- Side plate between a folding knife's blade and its outer covers.
- Datum: handle nose; x to the tail, y to the back.
- Outline, flush with the covers: curve (0.7,7.2) (15,8.1) (35,9.3) (56,10) (75,9.4) (88,8) (95,6.4) (100,2.3) (101.6,-3) (99.7,-8) (95.5,-11.3); arcs through (70,-9.1) to (45.6,-9.7), (25,-7.1) to (1,-6.4), (0,0.5) to the start. Corners R4 tail, R10 mid-belly, R1 nose.
- Through pins: 2.9 mm at (7,-1.5) and (97.3,-2), 2.4 mm at (56,6).
- Steel end covers, spot welded on, have 1.9 mm pegs at (12,4.5) and (91.5,-6).
- Plastic cover: 1.5 mm pins at (22.5,-0.5) and (80.2,-0.5), headed inside; gate stub 0.5 mm high at (48,0).
- Blade rubs the inner face.
- Pivot pin load 540 N, shared by two plates.
- Wet use; 60,000 yearly.

The plate must stay flat, because the blade runs against it, and it must take welding and water. I blank and pierce it from 1 mm hard-rolled 301 stainless, which needs no hardening and so cannot warp in a furnace. Half the pivot load on a 2.9 mm pin is 270/(2.9 × 1) ≈ 93 MPa, which 1 mm carries easily.

Holes are 0.1 mm over their pins and pegs. The three through pins are headed elsewhere, so their holes are plain. The two plastic-cover pins are headed on the blade's side, and there the plate is countersunk to 2.2 mm, 0.3 mm deep, so that the heads finish flush.

A 4 mm hole at (48,0) swallows the gate stub. Without it the stub would hold the plastic cover off the plate.

The part in FreeCAD (millimetres):

```python
"""Knife outer liner."""

import FreeCAD as App
import Part
from FreeCAD import Vector

LENGTH = 101.6
BACK = [(0.7, 7.2), (15, 8.1), (35, 9.3), (56, 10), (75, 9.4), (88, 8), (95, 6.4), (100, 2.3), (LENGTH, -3), (99.7, -8), (95.5, -11.3)]
REAR_BELLY = [BACK[-1], (70, -9.1), (45.6, -9.7)]
FRONT_BELLY = [REAR_BELLY[-1], (25, -7.1), (1, -6.4)]
NOSE = [FRONT_BELLY[-1], (0, 0.5), BACK[0]]
CORNERS = [(BACK[0], 1), (BACK[-1], 4), (REAR_BELLY[-1], 10), (FRONT_BELLY[-1], 1)]
LINER_T = 1
FRONT_PEG, REAR_PEG, PEG = (12, 4.5), (91.5, -6), (1.9, 2, 0.8)
SCALE_GATE_AT, GATE_RELIEF_D = (48, 0), 4
END_PIN = (2.9, 3, 4.2)
CENTRE_PIN = (2.4, 2.5, 3.2)
SCALE_PIN = (1.5, 1.6, 2.2)
CENTRE, SCALE_PINS = (56, 6), [(22.5, -0.5), (80.2, -0.5)]
PIVOT, REAR = (7, -1.5), (97.3, -2)  # these pins pass through the bolsters; of the same steel, they vanish in the polish
FRAME_PINS = [(PIVOT, END_PIN), (CENTRE, CENTRE_PIN), (REAR, END_PIN)]


def round_corners(body, corners):
    for point, radius in corners:
        corner = Vector(*point, 0)
        nearest = min(body.Edges, key=lambda edge: edge.CenterOfMass.distanceToPoint(corner))
        body = body.makeFillet(radius, [nearest])
    return body


def handle_outline():
    def at_bottom(points):
        return [Vector(x, y, -LINER_T / 2) for x, y in points]

    back = Part.BSplineCurve()
    back.interpolate(at_bottom(BACK))
    edges = [back.toShape()]
    for points in (REAR_BELLY, FRONT_BELLY, NOSE):
        edges.append(Part.Arc(*at_bottom(points)).toShape())
    return Part.Wire(edges)


def through_hole(at, d):
    return Part.makeCylinder(d / 2, 2 * LINER_T, Vector(*at, -LINER_T))


OUTER_HOLES = [*((at, hole) for at, (_, hole, _) in FRAME_PINS), (FRONT_PEG, PEG[1]), (REAR_PEG, PEG[1]), (SCALE_GATE_AT, GATE_RELIEF_D)]

part = round_corners(Part.Face(handle_outline()).extrude(Vector(0, 0, LINER_T)), CORNERS)
for at, d in OUTER_HOLES:
    part = part.cut(through_hole(at, d))

_, hole, head = SCALE_PIN
for at in SCALE_PINS:
    part = part.cut(through_hole(at, hole))
    part = part.cut(Part.makeCone(head / 2, 0, head / 2, Vector(*at, -LINER_T / 2)))

result = part
Part.show(result)
```
